When an underwater vehicle lands on its dock, this part leads a vertical post into a lock block. The post is 60 mm thick with a ball nose, and may arrive 200 mm off centre in any direction.

Datum is the post's axis and the top of two floor beams. The beams are 100 mm wide with their middles 350 mm fore and aft of the axis, and each has 11 mm holes 60 mm either side of the centreline. The lock block's underside lies 245 mm above the beams. Its 62 mm bore opens there to 96 mm in a 45° countersink. The block is welded to this part, which alone carries it and its lock.

The vehicle weighs 8 t and may touch down at 0.1 m/s, about 40 J. Sea water, four a year.

A round cone in small numbers suits spinning: one mandrel, no press tool and no seam for the post to catch on. The sheet is 6 mm 5052-H32, which forms well and stands sea water. Whether a 40 J knock dents it is to be tested.

The mouth is 600 mm across, all that fits between the beams. It takes the post's 30 mm radius up to 270 mm off centre. The wall slopes at about 45°, steep enough for the post to slide inward against friction.

A flat rim, 760 mm across, lies on both beams and has four 11 mm holes, drilled in a jig. At the other end the cone runs straight on to a 96 mm throat, which matches the block's countersink, and its end is turned square to lie on the block. A bend there, with a flat of only 4 mm for the block, would stop the post: the ball nose would meet the throat's edge while 44 mm off centre, where it has a slope of only 7° to slide on. Friction over 0.13 would hold it there, and wet metal on aluminium has about 0.3. The whole height is the 245 mm between beams and block.

The part in FreeCAD (millimetres):

```python
"""Dock funnel, drawn upside down: its rim meets the beams at z = 239, and its throat the lock block at z = -6."""

import math
import FreeCAD as App
import Part
from FreeCAD import Vector

Z = Vector(0, 0, 1)
SIDES = (-1, 1)  # starboard, port
CLEAR = {3: 3.4, 4: 4.5, 5: 5.5, 6: 6.6, 8: 9, 10: 11, 12: 13.5, 16: 17.5}


def bore(at, along, d, depth):
    """A drilled hole; its full diameter reaches to depth."""
    return Part.makeCylinder(d / 2, depth, at, along)


def corners(a, b, z=0):
    return [Vector(i * a, k * b, z) for i in SIDES for k in SIDES]


DOCK_SPAN = 350
FUNNEL_BOLT_Y = 60

FUNNEL_T = 6
FUNNEL_MOUTH = 300
FUNNEL_RIM = 380
FUNNEL_H = 245
DOCK_THROAT = 96
FUNNEL_PATH = [(DOCK_THROAT / 2, -1.7 * FUNNEL_T), (FUNNEL_MOUTH, FUNNEL_H - 1.5 * FUNNEL_T), (FUNNEL_RIM, FUNNEL_H - 1.5 * FUNNEL_T)]  # the middle of its wall, mouth up; it starts beyond the block's face, so that the cone's inside meets that face at the throat
FUNNEL_BEND = 25
FUNNEL_HOLES = [bore(p, Z, CLEAR[10], FUNNEL_T) for p in corners(DOCK_SPAN, FUNNEL_BOLT_Y, FUNNEL_H - 2 * FUNNEL_T)]

(x0, z0), (x1, z1), (x2, z2) = FUNNEL_PATH
slope = math.atan2(z1 - z0, x1 - x0)
center = Vector(x1 + FUNNEL_BEND * math.tan(slope / 2), 0, z1 - FUNNEL_BEND)


def wall_side(r):
    """One side of the wall, from throat to rim, with bend radius r."""
    start, middle, end = [center + Vector(-r * math.sin(a), 0, r * math.cos(a)) for a in (slope, slope / 2, 0)]
    # the cone's end is turned square, to lie on the block
    throat = Vector(start.x - (start.z + FUNNEL_T) / math.tan(slope), 0, -FUNNEL_T)
    rim = Vector(x2, 0, end.z)
    edges = [
        Part.LineSegment(throat, start).toShape(),
        Part.Arc(start, middle, end).toShape(),
        Part.LineSegment(end, rim).toShape(),
    ]
    return throat, rim, edges


throat_in, rim_in, inside = wall_side(FUNNEL_BEND + FUNNEL_T / 2)
throat_out, rim_out, outside = wall_side(FUNNEL_BEND - FUNNEL_T / 2)
rim_edge = Part.LineSegment(rim_in, rim_out).toShape()
throat_edge = Part.LineSegment(throat_out, throat_in).toShape()
profile = Part.Face(Part.Wire(inside + [rim_edge] + outside[::-1] + [throat_edge]))

shell = profile.revolve(Vector(0, 0, 0), Z, 360)
result = shell.cut(FUNNEL_HOLES)
Part.show(result)
```
